At its upstream end a raised conveyor deck needs a piece that ties its two side beams together and carries the end of the infeed frame. Heights are from the deck's underside: the beams' webs are 1,890 mm apart inside, with 13.5 mm holes 65 mm from their ends at heights 80 and 450, and flanges with bends that fill the lowest and highest 13 mm of the 530 mm depth. The infeed frame bolts on with M12 at 200 and 350 mm either side of the centre, at heights 35 and 115, and brings 2.5 kN down; its conveyor and cables pass through above height 162, within 630 mm of the centre. Twenty a year.

This is a tie, a bracket and a doorway in one, so I make it from a single 4.76 mm S235 sheet, laser-cut and folded. Two 95 mm flanges lie inside the beams' webs and take the M12 bolts there. At 500 mm high, starting 15 mm up, the plate clears the beams' own flanges and bends.

The doorway is a notch 1,280 mm wide, open at the top, so the infeed can be lowered in. It starts at height 158 and leaves a strip 143 mm deep below. That strip is the weak section: 1.25 kN at each side, 670 mm from the beams, gives 838 Nm, or about 67 MPa through the bolt holes. The notch's corners have a 10 mm radius. Beside it the sheet keeps its full height, where it passes the load to the beams.

The part in build123d (millimetres):

```python
"""Deck end plate. Its outer face lies on x = 0; the notch lets the infeed through.

The heights in the constants count from the floor, with the deck's underside at 3390.
The part's z = 0 lies at the plate's mid-height, 265 above that underside.
"""

from build123d import *

THIN = 1.9
SHEET = 3.04
WEB = 4.76
LIGHT = 6.35
BEND_RADIUS = {THIN: 2, SHEET: 4, WEB: 8, LIGHT: 8}
CLEAR = {5: 5.5, 6: 6.6, 8: 9, 10: 11, 12: 13.5, 14: 15.5, 16: 17.5}  # ISO 273
NEAR, FAR = SIDES = (-1, 1)
DECK_BOTTOM = 3390
INSIDE = 945  # from the middle to the inner face of the side beams
BEARER_TOP = 3552  # the belt conveyors stand at this height
INFEED_LEG_Y = 275
DECK_START = -8260
END_PLATE_Z, END_PLATE_FLANGE, END_PLATE_NOTCH, END_PLATE_BOLTS = (3405, 3905), 95, 1280, (-8195, (3470, 3840))
INFEED_BEAM_HEIGHT = 150
INFEED_END_BOLTS = (150, 80)
ON_FLOOR = (Align.CENTER, Align.CENTER, Align.MIN)
AHEAD = Vector(1, 0, 0)


def across(side):
    return Vector(0, side, 0)


def grid(width, height, at=(0, 0)):
    """The corners of a rectangle; a size of 0 gives two points."""
    return sorted({(at[0] + i * width / 2, at[1] + j * height / 2) for i in SIDES for j in SIDES})


def folded_section(line, t, plane=Plane.YZ):
    """Bent sheet of thickness t. One face runs through the points given, with the metal on its left."""
    points = [Vector(p) for p in line]
    left = [Vector(a.Y - b.Y, b.X - a.X).normalized() for a, b in zip(points, points[1:])]
    other = [points[0] + left[0] * t, *(p + (a + b) * t / (1 + a.dot(b)) for p, a, b in zip(points[1:], left, left[1:])), points[-1] + left[-1] * t]
    with BuildSketch(plane) as section:
        with BuildLine():
            Polyline(*points, *other[::-1], close=True)
        make_face()
        for *corners, a, b in zip(points[1:], other[1:], left, left[1:]):
            for corner, radius in zip(corners if a.cross(b).Z > 0 else corners[::-1], (BEND_RADIUS[t] + t, BEND_RADIUS[t])):
                fillet(section.vertices().sort_by_distance(corner)[0], radius)
    return section.sketch


def drill(points, way, d, depth):
    """Holes from each point along a direction."""
    with Locations(*[Location(Plane(Vector(p), z_dir=way)) for p in points]):
        Cylinder(d / 2, depth, align=ON_FLOOR, mode=Mode.SUBTRACT)


low, high = END_PLATE_Z
middle = (low + high) / 2
with BuildPart() as plate:
    extrude(folded_section([(END_PLATE_FLANGE, INSIDE), (0, INSIDE), (0, -INSIDE), (END_PLATE_FLANGE, -INSIDE)], WEB, Plane.XY), amount=(high - low) / 2, both=True)
    with BuildSketch(Plane.YZ):
        with Locations((0, BEARER_TOP - 4 - middle)):
            RectangleRounded(END_PLATE_NOTCH, high - low, 10, align=(Align.CENTER, Align.MIN))
    extrude(amount=WEB, mode=Mode.SUBTRACT)
    drill([(0, y, z - middle) for s in SIDES for y, z in grid(*INFEED_END_BOLTS, (s * INFEED_LEG_Y, DECK_BOTTOM + INFEED_BEAM_HEIGHT / 2))], AHEAD, CLEAR[12], WEB)
    drill([(END_PLATE_BOLTS[0] - DECK_START, -INSIDE, z - middle) for z in END_PLATE_BOLTS[1]], across(FAR), CLEAR[12], 2 * INSIDE)

result = plate.part
```
